This part closes the front of a slotted air cylinder barrel, feeds its chamber and holds the unit down at the front. Datum: x from the centreline, z up from the base.

Barrel end:
- Bore axis at z 22; rhombic bore 62 x 26.8 mm
- M6 threads at (±34, 29) and (10, 5.3)
- Air passages at (±31, 9.5), with mouths 7.5 mm in diameter and 4 mm deep

Apart from its pads, a 9 mm thick gasket of the bore's outline reaches 7 mm into the barrel. Its support ring has a shank 10.04 mm in diameter and 5 mm long, pressed in on the bore's axis. A seal belt 14 mm wide and, over it, a steel band 17 mm wide at z 41 run in and are clamped here. They end 18 and 5 mm short of the outer face. A plastic clamp goes in between them from that face, and its cap, 21.4 mm wide and 3 mm thick, closes the opening.

Ports: R 1/4 on both flanks. The +x passage belongs to this chamber and the -x one to the far chamber; both must be reachable at the end face. Two M8 screws enter from above. Loads: 0.8 MPa, and 2.6 kN blows outward. 3,000 a year.

Nearly every face has a bore, thread or seat, so I mill it from 6061-T6 and anodise it. It is 94 mm wide, 27 mm long and 46 mm high at the crown.

Two hollow pilots, 7.44 mm in diameter and 3 mm long, enter the passages' mouths. They locate the cover and carry the O-rings. Three M6 screws share the blow, 870 N each on average.

A 22 mm wide window takes both strips and their clamp. Two M4 set screws in the crown bear on the band: they press the clamp down on the belt and pinch the band on the clamp. The gasket sits in a 2 mm recess.

The side ports are Rp 1/4, 11.7 mm deep. The +x one is drilled on to 17 mm, where it meets the 4.5 mm duct to its passage; the other stops 2 mm short of its duct. A 5 mm cross drilling joins both to the chamber. The end ports are Rp 1/8, because a full 1/4 would break into the side ports.

The M8 holes are 42 mm apart, with seats open toward the flanks.

The model, in CadQuery:

```python
"""Front cover."""

from math import cos, radians, sin, tan
import cadquery as cq

SLOPE = 14                            # of the roof and of the bore's flanks
EDGE = 0.4                            # broken edges and lead-ins
KEY_PLAY = 0.03                       # a side, between milled faces that locate one another
BORE_Z, BORE_W, BORE_END_R, BORE_CROWN_R = 22, 62, 8.5, 32
BORE_END_X = BORE_W / 2 - BORE_END_R
BORE_HALF_H = (BORE_END_R - BORE_CROWN_R) / cos(radians(SLOPE)) + BORE_END_X * tan(radians(SLOPE)) + BORE_CROWN_R
BORE_TOP = BORE_Z + BORE_HALF_H
COVER_L = 27
PASSAGE_X = 31
PASSAGE_Z = 9.5
PILOT_D = 7.5
PILOT_L = 3
TIE_X, TIE_Z, KEEL_X, KEEL_Z = 34, 29, 10, 5.3    # cover screws: two above, one under the bore
M4 = (4, 0.7, 3.3)
RP14, RP18 = (13.157, 1.337, 11.5), (9.728, 0.907, 8.6)
M6_CLEAR = 6.6
MOUTH = 0.3
COVER_W, COVER_SHOULDER_X, COVER_SHOULDER_Z = 94, 38, 37
CROWN_X, CROWN_EDGE_Z, COVER_H = 12.5, 45, 46
COVER_CORNER = 0.6
MOUNT_X, MOUNT_Y, MOUNT_D, MOUNT_SEAT_D, MOUNT_SEAT_Z = 21, 8, 8.6, 14, 39    # for M8 cap screws
TIE_SEAT_D, TIE_SEAT_DEPTH = 11, 6.5
WINDOW_W, WINDOW_TOP, WINDOW_R = 22, 41.4, 2.2    # takes both strips and their clamp
WINDOW_LEAD = 0.8
CLAMP_SCREW_YS, CLAMP_SCREW_L, CLAMP_MOUTH = (9.5, 19), 5, 0.5
PORT_Y, PORT_Z, PORT_THREAD, PORT_DEPTH, PORT_RELIEF = 17.5, 15.5, 7, 11.7, 0.2   # Rp 1/4 side ports
END_PORT_X, END_PORT_Z, END_SEAT_D, END_SEAT_DEPTH = 33, 11, 13, 0.5
END_THREAD, END_DEPTH = 5, 8.2                    # Rp 1/8 in the end ports' seats, since a 1/4 would break into the side port
DUCT_D, CROSS_D, CROSS_Y, CROSS_Z = 4.5, 5, 17, 18                                # ducts to the passages, cross drilling to the chamber
LINK_DEPTH = COVER_W / 2 - PASSAGE_X + 1                                          # the side port that meets its duct
RECESS_DEPTH, WELL_D, WELL_REAM, WELL_DRILL, WELL_DEPTH = 2, 10, 11, 9.7, 12      # gasket recess and the support ring's seat
ORING_SEAT = 1.15
ORING_GROOVE = 2


def across(y=0, z=0):
    """The plane across the cylinder at y; its axes are x and z, and it faces -y."""
    return cq.Workplane("XZ", origin=(0, y, z))


def flipped(points):
    return [(-x, z) for x, z in reversed(points)]


def crown_end(inset=0):
    """(x, z) where the bore's crown, moved inward by inset, runs into its flank; z is from the bore's axis."""
    s, c = sin(radians(SLOPE)), cos(radians(SLOPE))
    crown_r = BORE_CROWN_R - inset
    return crown_r * s, BORE_HALF_H - BORE_CROWN_R + crown_r * c


def rhombus(plane):
    """The bore's outline about the plane's origin."""
    s, c = sin(radians(SLOPE)), cos(radians(SLOPE))
    ax, az = crown_end()
    bx, bz = BORE_END_X + BORE_END_R * s, BORE_END_R * c
    return (
        plane.moveTo(bx, -bz)
        .threePointArc((BORE_W / 2, 0), (bx, bz))
        .lineTo(ax, az)
        .threePointArc((0, BORE_HALF_H), (-ax, az))
        .lineTo(-bx, bz)
        .threePointArc((-BORE_W / 2, 0), (-bx, -bz))
        .lineTo(-ax, -az)
        .threePointArc((0, -BORE_HALF_H), (ax, -az))
        .close()
    )


def pipe_port(plane, thread, length, depth):
    """The room of a port that runs down from the plane: countersink, thread, and the relief into which it runs out."""
    major, relief = thread[0] / 2, thread[0] / 2 + PORT_RELIEF
    port = (
        cq.Workplane("XZ")
        .polyline([(0, 0), (0, -depth), (relief, -depth), (relief, -length),
                   (major, -length), (major, -MOUTH), (major + MOUTH, 0)])
        .close()
        .revolve(360, (0, 0, 0), (0, 1, 0))
    )
    return cq.Workplane(obj=port.val().moved(plane.location))


def tie_holes(hand=1):
    """(x, z) of the three cover screws."""
    return [(-TIE_X, TIE_Z), (TIE_X, TIE_Z), (hand * KEEL_X, KEEL_Z)]


PASSAGES = [(-PASSAGE_X, PASSAGE_Z), (PASSAGE_X, PASSAGE_Z)]
END_PORTS = [(-END_PORT_X, END_PORT_Z), (END_PORT_X, END_PORT_Z)]
COVER_ROOF_Z = COVER_SHOULDER_Z + (COVER_SHOULDER_X - CROWN_X) * tan(radians(SLOPE))


def cover_section():
    half, c = COVER_W / 2, COVER_CORNER
    side = [(CROWN_X, CROWN_EDGE_Z), (CROWN_X, COVER_ROOF_Z), (COVER_SHOULDER_X, COVER_SHOULDER_Z),
            (half - c, COVER_SHOULDER_Z), (half, COVER_SHOULDER_Z - c), (half, c), (half - c, 0)]
    return (
        across()
        .polyline(side + flipped(side))
        .threePointArc((0, COVER_H), (CROWN_X, CROWN_EDGE_Z))
        .close()
    )


def window_section(play=0):
    """The way through a cover for both strips; its floor carries on the bore's crown."""
    half, top = WINDOW_W / 2 - play, WINDOW_TOP - play
    x, z = crown_end(-play)
    z += BORE_Z
    foot = z - (half - x) * tan(radians(SLOPE))
    return (
        cq.Sketch()
        .segment((x, z), (half, foot))
        .segment((half, foot), (half, top))
        .segment((half, top), (-half, top))
        .segment((-half, top), (-half, foot))
        .segment((-half, foot), (-x, z))
        .arc((-x, z), (0, BORE_TOP + play), (x, z))
        .assemble()
        .vertices("<X or >X")
        .fillet(WINDOW_R - play)
        .reset()
    )


hand = 1

part = cover_section().extrude(-COVER_L)
part = part.cut(across().placeSketch(window_section()).extrude(-COVER_L))

# mounting holes, their seats open toward the flanks
mount_seats = cq.Workplane("XY", origin=(0, 0, MOUNT_SEAT_Z))
part = (
    part.copyWorkplane(mount_seats)
    .pushPoints([(-MOUNT_X - MOUNT_SEAT_D / 2, MOUNT_Y), (MOUNT_X + MOUNT_SEAT_D / 2, MOUNT_Y)])
    .slot2D(2 * MOUNT_SEAT_D, MOUNT_SEAT_D)
    .cutBlind(COVER_H)
    .copyWorkplane(mount_seats)
    .pushPoints([(-MOUNT_X, MOUNT_Y), (MOUNT_X, MOUNT_Y)])
    .hole(MOUNT_D)
)

# clamp screws
part = (
    part.copyWorkplane(cq.Workplane("XY", origin=(0, 0, COVER_H)))
    .pushPoints([(0, y) for y in CLAMP_SCREW_YS])
    .cskHole(M4[0], M4[0] + 2 * CLAMP_MOUTH, 90, depth=CLAMP_SCREW_L)
)

# cover screws; the keel screw's seat is open below
part = (
    part.copyWorkplane(across())
    .pushPoints(tie_holes(hand))
    .cboreHole(M6_CLEAR, TIE_SEAT_D, TIE_SEAT_DEPTH)
    .copyWorkplane(across())
    .pushPoints([(hand * KEEL_X, 0)])
    .rect(TIE_SEAT_D, 2 * KEEL_Z)
    .cutBlind(-TIE_SEAT_DEPTH)
)

# inner face: gasket recess, the strips' lead-in, well of the support ring
part = part.cut(rhombus(across(COVER_L, BORE_Z)).extrude(RECESS_DEPTH))
part = part.cut(across(COVER_L, BORE_TOP).rect(WINDOW_W, WINDOW_TOP - BORE_TOP).extrude(RECESS_DEPTH))
lead_in = (
    across(COVER_L)
    .placeSketch(
        window_section(-WINDOW_LEAD),
        window_section(0.5 * WINDOW_LEAD).moved(cq.Location((0, 0, 1.5 * WINDOW_LEAD))),
    )
    .loft(ruled=True)
)
crown = (
    cq.Workplane("YZ", origin=(0, COVER_L - RECESS_DEPTH, BORE_TOP))
    .polygon(4, 2 * EDGE)
    .revolve(SLOPE, (0, -BORE_CROWN_R, 0), (1, -BORE_CROWN_R, 0))
    .mirror("YZ", union=True)
)
part = part.cut(lead_in).cut(crown)
well = cq.Workplane("ZX", origin=(0, COVER_L - RECESS_DEPTH, BORE_Z))
part = (
    part.copyWorkplane(well)
    .cskHole(WELL_D, WELL_D + 2 * EDGE, 90, depth=WELL_REAM)
    .copyWorkplane(well)
    .hole(WELL_DRILL, WELL_DEPTH)
)

# two hollow pilots enter the barrel's passages: they locate and clock the cover, and carry the O-rings
pilot = PILOT_D / 2 - KEY_PLAY
part = (
    part.copyWorkplane(across(COVER_L))
    .pushPoints(PASSAGES)
    .circle(pilot + ORING_GROOVE)
    .cutBlind(ORING_SEAT)
    .copyWorkplane(across(COVER_L))
    .pushPoints(PASSAGES)
    .circle(pilot)
    .extrude(PILOT_L, both=True)
)
part = part.faces(">Y").edges().chamfer(EDGE)
part = (
    part.copyWorkplane(across(COVER_L + PILOT_L))
    .pushPoints(PASSAGES)
    .circle(DUCT_D / 2)
    .cutBlind(COVER_L + PILOT_L - END_DEPTH)
)

# end ports, side ports and the cross drilling
part = (
    part.copyWorkplane(across())
    .pushPoints(END_PORTS)
    .circle(END_SEAT_D / 2)
    .cutBlind(-END_SEAT_DEPTH)
)
for x, z in END_PORTS:
    seat = cq.Plane((x, END_SEAT_DEPTH, z), (1, 0, 0), (0, -1, 0))
    part = part.cut(pipe_port(seat, RP18, END_THREAD, END_DEPTH))
for side, depth in ((-1, PORT_DEPTH), (1, LINK_DEPTH)):
    flank = cq.Plane((side * COVER_W / 2, PORT_Y, PORT_Z), (0, 1, 0), (side, 0, 0))
    part = part.cut(pipe_port(flank, RP14, PORT_THREAD, PORT_DEPTH))
    part = part.cut(cq.Workplane(flank).circle(RP14[2] / 2).extrude(-depth))
part = part.copyWorkplane(cq.Workplane("YZ", origin=(COVER_W / 2, CROSS_Y, CROSS_Z))).hole(CROSS_D)

result = part
```
